Between fuselage and boom, a drone's left wing has 0.4 mm aluminium skins. The upper one, under up to 50 MPa of compression, needs continuous support against wrinkling.

Datum: trailing edge and the flat underside.
- Ribs bound the space, 180.2 and 577 mm from the aircraft's centre.
- In front, a spar's back face is 369.6 mm ahead at the inner end and 318 at the outer; behind, a strip ends 14 mm ahead.
- Height inside the skins: at most about 46 mm inboard, 40 outboard.
- Two tubes run through and must stay free to slide: 32 mm, 227.4 ahead and 19.2 up; 18 mm, 152.6 ahead and 13 up.
- Four 5 mm leads, with thinner ones between, run at the corners of a 28 × 12 mm rectangle, 186.4 ahead and 19.5 up. From about halfway out, the four draw level into one row, 29 mm between its outer centres and 18.9 up, and two thinner ones, of 4 and 2.5 mm, rise to 28.7 up at the outer rib.
- Two lock heads stand 6 mm out of the inner rib, 22 wide, 282 and 127.5 ahead.
- 120 a year.

The upper skin needs support everywhere but little strength behind it, so I fill the space with rigid foam, routed from a slab. The slab lies on its underside, flat but for the nose, while the upper curve is cut, then turns over for the grooves.

All three grooves open downward, toward the skin in tension, and run straight from end to end, so the core goes down over tubes and leads that already lie in the wing. The tubes' grooves are 33 and 19 mm wide, 1 mm over the tubes, and 36 and 23 mm deep. The tubes touch nothing, and the skins can grow with heat. At the thin outer end about 4 mm of foam still backs the upper skin over the main tube.

The leads' groove is 35 wide and 32 deep. Foam walls of 7 mm stand between it and its neighbours and carry the lower skin.

Two notches at the inner end, 28 mm wide and 8 deep, clear the lock heads.

The model, in CadQuery:

```python
"""Left inner core."""

import math
import cadquery as cq

SIDES = (1, -1)
BOND = 0.15  # glue line
EDGE = 1.2
INCIDENCE, WEDGE = 2.4, 6.2  # the wing's flat bottom lies level; half the angle of the trailing edges
CHORD, TAPER, ROOT, SKIN = 405, 0.13, 176, 0.4
UPPER = ((0.008, 0.016), (0.03, 0.033), (0.08, 0.055), (0.15, 0.074), (0.25, 0.087), (0.35, 0.09), (0.45, 0.086), (0.55, 0.076), (0.68, 0.32 * math.tan(math.radians(2 * WEDGE - INCIDENCE))))
LOWER = ((0.008, 0.013), (0.03, 0.023), (0.08, 0.031), (0.15, 0.034), (0.25, 0.75 * math.tan(math.radians(INCIDENCE))))
JOINT_GAP, ROOT_RIB = 0.2, 4
MAIN = (32, -228, 9)  # diameter, y, z
REAR = (18, -153, 6)
NOSE_SPAR, EDGE_STRIP = 12, 14  # both skins lap so far onto the spar in the nose and the strip in the trailing edge
DUCT = (35, 32)  # way in the core, wide and deep, for the boom's leads
WIRE_WAY = (-187, 11)
WING_LOCKS = [(-283, 14), (-128, 9)]
TONGUE = (12, 6, 18)
JOINT_FACE = (42, 26)
BOOM_X = 590
BOOM_RIB_W = JOINT_FACE[1]
CORE_IN_WING = cq.Location((0, 0, 0), (1, 0, 0), INCIDENCE) * cq.Location((0, 0, SKIN + BOND - EDGE * math.cos(math.radians(INCIDENCE))))  # level, on the flat bottom of the cores


def chord_at(x):
    return CHORD - TAPER * abs(x)


def foil(x, face, inset=0.0, end=0.0):
    """The upper or lower line of a section at x, from the nose to `end` short of the trailing edge: a curve and a straight."""
    shares, c = ((0, 0), *(UPPER if face > 0 else LOWER)), chord_at(x)
    run = [0.0]
    for a, b in zip(shares, shares[1:]):
        run.append(run[-1] + math.dist(a, b))
    slope = shares[-1][1] / (1 - shares[-1][0])
    ways = [cq.Vector(0, 0, face * c), cq.Vector(0, 1, -face * slope).normalized() * c]
    points = [cq.Vector(x, c * (u - 1), face * (c * v + EDGE * min(1, math.sqrt(u / 0.08)))) for u, v in shares]
    outer = cq.Edge.makeSpline(points, tangents=ways, parameters=run, scale=False)
    inward = [cq.Vector(face, 0, 0).cross(outer.tangentAt(t, mode="parameter")) * -inset for t in run]
    points = [p + n for p, n in zip(points, inward)]
    points[0] = cq.Vector(x, points[0].y, 0)
    last = cq.Vector(x, -end, face * (EDGE + end * slope - inset * math.hypot(1, slope)))
    return [cq.Edge.makeSpline(points, tangents=ways, parameters=run, scale=False), cq.Edge.makeLine(points[-1], last)]


def foil_wire(x, inset=0.0):
    end = 11 * inset
    upper, lower = (foil(x, face, inset, end) for face in SIDES)
    return cq.Wire.assembleEdges([*upper, cq.Edge.makeLine(upper[1].endPoint(), lower[1].endPoint()), *lower[::-1]])


def foil_solid(x0, x1, inset=0.0):
    return cq.Solid.makeLoft([foil_wire(x, inset) for x in (x0, x1)], True)


PANEL_START, SPAR_END = ROOT + JOINT_GAP, BOOM_X + BOOM_RIB_W / 2


def in_core(y, z):
    return (CORE_IN_WING.inverse * cq.Location((0, y, z))).toTuple()[0][1:]


x0, x1 = PANEL_START + ROOT_RIB + BOND, SPAR_END - BOOM_RIB_W - BOND

# The core's plan: from the nose spar to the edge strip, with notches for the heads of the lock tongues
edge = -EDGE_STRIP - BOND
front = [(x, in_core(NOSE_SPAR - CHORD, 0)[0] + TAPER * x + BOND) for x in (x0, x1)]
outline = cq.Workplane("XY").polyline([*front, (x1, edge), (x0, edge)]).close().extrude(60, both=True)
notches = (
    cq.Workplane("XY")
    .pushPoints([(x0, in_core(y, z)[0]) for y, z in WING_LOCKS])
    .box(16, TONGUE[0] + 16, 120)
    .edges("|Z")
    .fillet(5.5)
)

# What is cut into the core from below, as middle, width and depth: the spars and the leads
pockets = []
for d, tube_y, tube_z in (MAIN, REAR):
    y, z = in_core(tube_y, tube_z)
    pockets.append((y, d + 1, math.ceil(z + d / 2 + 0.3)))
pockets.append((in_core(*WIRE_WAY)[0], *DUCT))

foil_body = foil_solid(x0 - 20, x1 + 20, SKIN + BOND).moved(CORE_IN_WING.inverse)
result = cq.Workplane(obj=foil_body).intersect(outline.cut(notches))
for y, width, depth in pockets:
    result = result.cut(cq.Workplane("XY", origin=((x0 + x1) / 2, y, 0)).box(x1 - x0 + 40, width, 2 * depth))
```
